Carries a track's driving sprocket on the end of its shaft. Distances run outward from the face of the shaft's bearing.

- Shaft 25 mm with an 8 x 7 x 50 key; it ends at 59.7. A cap 52 mm across, pulled by a screw in the shaft's end, must clamp this piece against the bearing's inner ring.
- That ring is 33.7 mm outside; nothing else of the bearing may be touched.
- Sprocket: 15 mm thick, inner face at 29.2, bore 45.3, five 9 mm holes on a 68 mm circle.
- For towing, the sprocket's screws come out, and it must then turn freely without falling off.
- 280 N·m peak, reversing; track pull 2.9 kN.
- Mud and water. 600 a year.

For the towing case the sprocket needs a plain journal, so the hub is a 45 mm spigot with a flange behind it. With the screws out, the sprocket can move 17.5 mm outward and turn there, between flange and cap.

It is turned from C45 bar. Bore, spigot and flange are cut in one chucking, so they run true to each other. The flange is 90 mm across and 10 mm thick, with five tapped M8 holes. At 280 N·m each screw carries 280 / (5 x 0.034) = 1.65 kN.

The keyway is broached right through. The key's flank sees 22.4 kN on 3 x 42 mm, or 178 MPa, which C45 takes, and 6.7 mm of wall remains over it. Only in the narrowed inner end does the wall thin, at the face to 1 mm over the keyway's middle and 0.55 mm at its corners; the key's straight flanks begin at 8.9 mm, under the full wall.

The inner end narrows to 33.7 mm so that it bears on the ring alone. The length of 61.7 mm stands 2 mm past the shaft, so the cap presses on the hub and not on the shaft.

CAD program (CadQuery, mm):

```python
"""Sprocket hub."""

import cadquery as cq

LEAD_IN = 0.5
TRACK_Y = 255
HULL_Y = 177
SIDE_T = 5
SIDE_Y = HULL_Y + SIDE_T
SPROCKET_T = 15
SPROCKET_PCD, SPROCKET_SCREWS = 68, 5
HUB_D = 45
HUB_FLANGE = (90, 10)
HUB_END = 280
SHAFT_D = 25
KEY = (8, 7, 50)
HUB_KEYWAY = 3.3
UCF_RING = (1.7, 35.8, 33.7)
UCF_GASKET = 0.5
UCF_Y = SIDE_Y + UCF_GASKET
HUB_Y = UCF_Y + UCF_RING[1]
SPROCKET_Y = TRACK_Y - SPROCKET_T / 2


def turned(outline):
    """A body of revolution about z from (diameter, z) corners."""
    return (
        cq.Workplane("XZ")
        .polyline([(d / 2, z) for d, z in outline])
        .close()
        .revolve(360, (0, 0), (0, 1))
    )


HUB_L, HUB_SEAT = HUB_END - HUB_Y, SPROCKET_Y - HUB_Y


def hub_outline():
    """From the bearing's end outward; the small face at z = 0 bears on the inner ring only."""
    d, t = HUB_FLANGE
    return [(UCF_RING[2], 0), (HUB_D, (HUB_D - UCF_RING[2]) / 2), (HUB_D, HUB_SEAT - t), (d - 2 * LEAD_IN, HUB_SEAT - t), (d, HUB_SEAT - t + LEAD_IN),
            (d, HUB_SEAT - LEAD_IN), (d - 2 * LEAD_IN, HUB_SEAT), (HUB_D, HUB_SEAT), (HUB_D, HUB_L - 1), (HUB_D - 2, HUB_L)]


hub = turned([*hub_outline(), (SHAFT_D + 2 * LEAD_IN, HUB_L), (SHAFT_D, HUB_L - LEAD_IN), (SHAFT_D, LEAD_IN), (SHAFT_D + 2 * LEAD_IN, 0)])
keyway = cq.Workplane("XY").box(SHAFT_D / 2 + HUB_KEYWAY, KEY[0], HUB_L, centered=(False, True, False))

result = (
    hub.cut(keyway)
    .copyWorkplane(cq.Workplane("XY", origin=(0, 0, HUB_SEAT)))
    .polarArray(SPROCKET_PCD / 2, 0, 360, SPROCKET_SCREWS)
    .hole(8, HUB_FLANGE[1])
)
```
